The cover tape reel of a taping machine turns on the shaft of a small hysteresis brake, in front of an upright plate. The brake has to stand off the plate so that its shaft reaches the reel's hub. Design the piece between them. Distances are from the plate's front face, along the reel's axis.

- The plate is 10 mm thick and flat for 14 mm round the axis.
- The brake is 58 mm in diameter and 15 mm long, with one central M5 thread in its back. It is held through the plate by that thread alone.
- Its shaft ends 37 mm in front of the brake's back.
- The hub's rear face is fixed at 26.8 mm, in line with the tape. Its M3 set screw meets the shaft at 38.3 mm.
- Brake, hub, full reel and the knob that holds it weigh about 0.65 kg, centred 31 mm out. The brake's torque is 0.06 N m.
- 60 a year, for indoor use.

Length is what matters here. With the brake flat on the plate, its shaft would end at 37 mm and the set screw at 38.3 mm would miss its end. Above 11.8 mm the brake would touch the hub. I take 10 mm: the shaft then ends at 47 mm, well past the screw, and 1.8 mm stays free between brake and hub. An M5 x 25 countersunk screw from behind the plate still has 5 mm of thread in the brake.

The bore is 5.5 mm, a clearance hole for that screw. The outside is 16 mm, well inside the plate's flat area. The overhanging weight gives 0.65 x 9.81 x 0.031 = 0.2 N m, so 0.2/0.008 = 25 N of tension in the screw keeps the brake from tipping over the ring's edge.

Such a load does not call for steel. The ring is turned from 6061 bar with flat, square ends, then tumbled.

The part in FreeCAD (millimetres):

```python
"""Brake spacer."""

import FreeCAD as App
import Part
from FreeCAD import Vector

CLEARANCE = {2: 2.4, 2.5: 2.9, 3: 3.4, 4: 4.5, 5: 5.5, 6: 6.6, 8: 9}

BRAKE_AT = 10
outside = 16
inside = CLEARANCE[5]
length = BRAKE_AT

body = Part.makeCylinder(outside / 2, length)
hole = Part.makeCylinder(inside / 2, length + 2, Vector(0, 0, -1))

result = body.cut(hole)
Part.show(result)
```
